Users turn a rotary table by hand and want to read its angle at a glance. A graduated ring under the table's rim gives it, read against a fixed mark on the housing.

What it must fit and do:

- Table, heights upward from its underside: a spigot 187.92 mm across and 7.5 mm high, under a rim 200 mm across.
- The fixed housing lies 0.5 mm below the table's underside.
- One mark every 2°, with every tenth degree easy to pick out. The marks start at the lower edge, next to the fixed mark.
- The zero can be set to any angle, then locked from outside.
- The marks must survive wiping and handling.
- The only load is from fingers.
- 120 a year, two for each machine.

The ring is turned from 6061-T6: bore 188 mm, so it slides round the spigot with 0.08 mm of play, and outside 199 mm, which keeps it 0.5 mm inside the table's rim. At 7.5 mm high it ends level with the table's underside and keeps the 0.5 mm gap to the housing.

The 180 marks are milled, so wiping can't remove them. A 1.5 mm cutter standing parallel to the axis cuts 0.25 mm into the outside, which leaves a mark about 1.1 mm wide. The pitch at this diameter is π × 199 / 180 = 3.5 mm, so neighbouring marks stay distinct. Marks are 3.5 mm long and every fifth is 5.5 mm, which picks out the tens of degrees. All start at the lower edge.

Marks alone can't be read at a glance: the 36 long ones are all alike, and none shows zero. So each long mark has its figure beside it, from 0 to 350, 2.5 mm high and engraved 0.2 mm deep. The figures stand in the 4 mm between the short marks and the upper edge. Three digits take 5.4 mm of the 17.4 mm from one long mark to the next, so it's clear which mark they belong to. The figures rise clockwise, seen from above, so the reading grows as the table turns anticlockwise.

The ring is black anodised, so figures and marks are then filled with white paint, or they would be black on black. The paint lies below the surface, where wiping doesn't reach it. The fixed mark, 1.1 mm wide and 3.5 mm long, is milled into a housing that is black anodised too. The housing's designer is asked to have it filled with the same paint.

To set zero, the user turns the ring on its spigot, presses it against the table's rim and tightens one radial M3 set screw. Only that screw keeps it there: a loose ring can drop 0.5 mm onto the housing, and would rub if it were locked so. The wall is 5.5 mm thick and gives that screw its thread.

The model, in CadQuery:

```python
"""Scale ring."""

import math
import cadquery as cq

M3_D = 3
EDGE = 0.5  # chamfer on plates, and lead-in of bores and spigots
PIN_LEAD = 0.3


def polar(r, angle):
    return r * math.cos(math.radians(angle)), r * math.sin(math.radians(angle))


SCALE_D = 199
SCALE_BORE = 188
SCALE_H = 7.5
TICKS, TICK_LONG_EVERY, TICK_SHORT, TICK_LONG = 180, 5, 3.5, 5.5
TICK_CUTTER, TICK_DEPTH = 1.5, 0.25  # ticks are milled, not laser-marked
FIGURE_H, FIGURE_W, FIGURE_STROKE, FIGURE_DEPTH = 2.5, 1.4, 0.4, 0.2  # figures and ticks are filled with white paint after anodising
FIGURE_START, FIGURE_PITCH = 2, 2  # from a long tick's middle to that of its first digit, and on to the next digit's
FIGURE_Z = (TICK_SHORT + SCALE_H) / 2
# Strokes of the digits 0 to 9, between six corners: 0 and 1 at the top, 2 and 3 halfway, 4 and 5 at the foot
FIGURE_STROKES = ["01 15 54 40", "15", "01 13 32 24 45", "01 15 54 23", "02 23 15",
                  "10 02 23 35 54", "10 04 45 53 32", "01 15", "01 15 54 40 23", "45 51 10 02 23"]
SCALE_SCREW_Z, SCALE_SCREW_ANGLE = 4, -85

SCALE_SECTION = [
    (SCALE_BORE / 2, PIN_LEAD),
    (SCALE_BORE / 2 + PIN_LEAD, 0),
    (SCALE_D / 2, 0),
    (SCALE_D / 2, SCALE_H - PIN_LEAD),
    (SCALE_D / 2 - PIN_LEAD, SCALE_H),
    (SCALE_BORE / 2 + EDGE, SCALE_H),
    (SCALE_BORE / 2, SCALE_H - EDGE),
]
TICK_R = SCALE_D / 2 + TICK_CUTTER / 2 - TICK_DEPTH


def rim_plane(angle, z):
    """A plane that touches the rim at that angle and height, with x along the rim and y up."""
    return cq.Plane(
        origin=(*polar(SCALE_D / 2, angle), z),
        xDir=(*polar(1, angle + 90), 0),
        normal=(*polar(1, angle), 0),
    )


def ticks(count, length):
    return (
        cq.Workplane("XY")
        .polarArray(TICK_R, 0, 360, count)
        .circle(TICK_CUTTER / 2)
        .extrude(length)
    )


def figure_cutter(strokes):
    """What engraves one digit; half its thickness stands out of the ring."""
    across, up = FIGURE_W - FIGURE_STROKE, (FIGURE_H - FIGURE_STROKE) / 2
    corners = [(x, y) for y in (up, 0, -up) for x in (-across / 2, across / 2)]
    cutter = cq.Workplane("XY")
    for start, end in strokes.split():
        (x0, y0), (x1, y1) = corners[int(start)], corners[int(end)]
        stroke = (
            cq.Workplane("XY")
            .box(abs(x1 - x0) + FIGURE_STROKE, abs(y1 - y0) + FIGURE_STROKE, 2 * FIGURE_DEPTH)
            .translate(((x0 + x1) / 2, (y0 + y1) / 2, 0))
        )
        cutter = cutter.union(stroke)
    return cutter.solids().val()


FIGURE_CUTTERS = [figure_cutter(strokes) for strokes in FIGURE_STROKES]

# The figures stand beside the long ticks and rise clockwise, seen from above
figures = []
for number in range(0, 360, 360 * TICK_LONG_EVERY // TICKS):
    for k, figure in enumerate(str(number)):
        angle = math.degrees((FIGURE_START + k * FIGURE_PITCH) / (SCALE_D / 2)) - number
        figures.append(FIGURE_CUTTERS[int(figure)].moved(rim_plane(angle, FIGURE_Z).location))

screw_hole = (
    cq.Workplane(rim_plane(SCALE_SCREW_ANGLE, SCALE_SCREW_Z))
    .circle(M3_D / 2)
    .extrude(-(SCALE_D - SCALE_BORE))
)

result = (
    cq.Workplane("XZ")
    .polyline(SCALE_SECTION)
    .close()
    .revolve(360, (0, 0), (0, 1))
    .cut(ticks(TICKS, TICK_SHORT))
    .cut(ticks(TICKS // TICK_LONG_EVERY, TICK_LONG))
    .cut(screw_hole)
    .cut(cq.Workplane(obj=cq.Compound.makeCompound(figures)))
)
```
